A travel drive hangs in a notch of a carriage's deck, and its pinion runs on a rack below. This part carries the reducer and lets its backlash be set. The datum is the reducer's axis and flange face, level with the deck's underside.

- Reducer: 90 mm diameter, pilot 60 mm x 3 mm, four M6 threads at 28.3 mm each way.
- Deck: 19 mm thick, notch 93 mm wide, four 11 mm holes at x = ±60, y = ±42 mm for M8 screws from above.
- Pinion: teeth 66 mm across, their top edge 13.5 mm below the flange; its 40 mm hub rises to 4 mm below.
- A plastic guard lies against the underside, over two of the reducer's screws. It is held by two M6 screws at x = 11.9, y = ±44.4 mm.
- Tooth force 1.2 kN.
- 30 a year.

Only 13.5 mm separate the flange from the turning teeth, so the part is a flat plate of 9.53 mm, which leaves 4 mm of air. At 144 x 112 mm it bridges the notch and lies under the deck on both sides.

A central hole of 60.4 mm locates the reducer's pilot and lets the pinion's hub pass. The reducer's four screws come from below in countersinks, because the guard has to lie flat over two of the heads.

The M8 and guard holes are tapped, so every screw can be turned from one side. The deck's wide holes let the whole plate slide 1.5 mm each way to set the backlash. Friction then holds it: four M8 screws at about 15 kN each, with a coefficient of 0.12, resist 7 kN against the 1.2 kN tooth force.

S235 is laser cut, the holes are finished in a jig, and zinc plating keeps the sliding face free of paint.

The model, in CadQuery:

```python
"""Drive mount. Its underside lies on z = 0; the reducer's flange face, the datum, is its top at z = 9.53."""

import math
import cadquery as cq


def grid(xs, ys):
    return [(x, y) for x in xs for y in ys]


def pair(half, middle=0):
    return (middle + half, middle - half)


def row(first, pitch, count):
    return [first + pitch * i for i in range(count)]


def polar(radius, angles):
    return [(radius * math.cos(math.radians(a)), radius * math.sin(math.radians(a))) for a in angles]


T10 = 9.53
PLANET_PILOT = 60
PLANET_SCREWS = polar(40, row(45, 90, 4))
PINION_GUARD_RADIUS = 46
PINION_GUARD_SCREWS = polar(PINION_GUARD_RADIUS, pair(75))
MOUNT_SCREWS = grid(pair(60), pair(42))
MOUNT_SIZE = (144, 112)

thickness = T10
corner = 6

plate = (
    cq.Workplane("XY")
    .box(*MOUNT_SIZE, thickness, centered=(True, True, False))
    .edges("|Z")
    .fillet(corner)
)

plate = (
    plate.faces(">Z")
    .workplane(origin=(0, 0, 0))
    .pushPoints(MOUNT_SCREWS)
    .hole(8)
    .faces(">Z")
    .workplane(origin=(0, 0, 0))
    .pushPoints(PINION_GUARD_SCREWS)
    .hole(6)
    .faces(">Z")
    .workplane(origin=(0, 0, 0))
    .hole(PLANET_PILOT + 0.4)
    .faces("<Z")
    .workplane(origin=(0, 0, 0))
    .pushPoints(PLANET_SCREWS)
    .cskHole(6.6, 13.6, 90)
)

result = plate
```
